This upright holds the wall edge of a shower's fixed glass panel over its full height of 1,830 mm, in daily warm spray. Measured from the wall and from the enclosure's outer face, the panel's frame is 27 mm thick, starts 2 mm in from that face and ends 44 mm from the wall; the fitter must be able to shift it 9 mm away from the wall and 15 mm toward it, but no nearer, then lock it from the shower side at any setting, without touching a web that lies 34 mm in from the frame's edge. The wall has plugs at mid-height and 787 mm above and below, 15.25 mm from the outer face, whose 7 mm collars stand 2 mm proud, and a bather's lean can pull about 275 N on the top one; 10,000 are needed a year.

The panel has to slide and then stay put, so I make a channel: aluminium 6063-T6, extruded, sawn, drilled and anodised. Its inside is 27.5 mm wide, which gives the 27 mm frame half a millimetre of play. The legs are 82 mm long, so they still cover 29 mm of the frame when it is pulled out 9 mm.

The web stands on two feet 2 mm high, because the plugs' collars would otherwise keep it off the wall. Three 4.5 mm holes take the wall screws.

Three 3.8 mm holes in the inner leg guide 3.5 mm self-drilling screws, which pierce the frame wherever it stands. They lie 58 mm from the wall, 14 mm in from the frame's edge. Pushed in by 15 mm, the frame meets two ribs 3.5 mm deep, and the screws are then still 3.5 mm short of its web.

The model, in CadQuery:

```python
"""Panel jamb."""

import cadquery as cq

HEIGHT = 1830
PANEL_SIDE = 725
WALL = 1.5
PLAY = 0.5
HALF = WALL / 2
CORNER_R = 0.4
FIX_PITCH = 787  # three screws up every joint
FIX_Z = (-FIX_PITCH, 0, FIX_PITCH)
CLEAR_D = 4.5
LOCK_CLEAR_D = 3.8
PANEL_T = 27
PANEL_START = 42
PANEL_W = 639
CHANNEL_W = PANEL_T + PLAY + 2 * WALL
PANEL_JAMB_L = 82
PANEL_LOCK = 14
PANEL_SLIDE, JAMB_RIB = 15, 3.5  # the panel's way into its jamb ends on two ribs, which keep the lock screws off the stile's web and the glass
FOOT_H = 2


def panel_jamb_profile():
    """The profile with its sharp corners rounded, as its die needs."""
    far, web = CHANNEL_W - HALF, -FOOT_H - HALF
    stop = PANEL_START + PANEL_W + PANEL_SLIDE + HALF - PANEL_SIDE
    walls = (
        cq.Workplane("XY")
        .pushPoints([(HALF, -PANEL_JAMB_L / 2), (far, -PANEL_JAMB_L / 2)])
        .slot2D(PANEL_JAMB_L, WALL, 90)
        .extrude(HEIGHT / 2, both=True)
    )
    foot = (
        cq.Workplane("XY")
        .center(CHANNEL_W / 2, web)
        .rect(far - HALF, WALL)
        .extrude(HEIGHT / 2, both=True)
    )
    rib = (
        cq.Workplane("XY")
        .moveTo(HALF, stop - HALF)
        .lineTo(HALF + JAMB_RIB, stop - HALF)
        .threePointArc((WALL + JAMB_RIB, stop), (HALF + JAMB_RIB, stop + HALF))
        .lineTo(HALF, stop + HALF)
        .close()
        .extrude(HEIGHT / 2, both=True)
    )
    ribs = rib.union(rib.mirror("YZ", (CHANNEL_W / 2, 0, 0)))

    # the corners where the foot and the ribs meet the walls
    left, right = (
        cq.selectors.BoxSelector((x - 0.1, stop - WALL, -1), (x + 0.1, -WALL, 1))
        for x in (WALL, CHANNEL_W - WALL)
    )
    return walls.union(foot).union(ribs).edges("|Z").edges(left + right).fillet(CORNER_R)


PANEL_JAMB_LOCK = PANEL_START + PANEL_W - PANEL_LOCK - PANEL_SIDE

fix_holes = (
    cq.Workplane("XZ", origin=(CHANNEL_W / 2, -FOOT_H, 0))
    .pushPoints([(0, z) for z in FIX_Z])
    .circle(CLEAR_D / 2)
    .extrude(WALL)
)
lock_holes = (
    cq.Workplane("YZ", origin=(CHANNEL_W, PANEL_JAMB_LOCK, 0))
    .pushPoints([(0, z) for z in FIX_Z])
    .circle(LOCK_CLEAR_D / 2)
    .extrude(-WALL)
)

result = panel_jamb_profile().cut(fix_holes).cut(lock_holes)
```
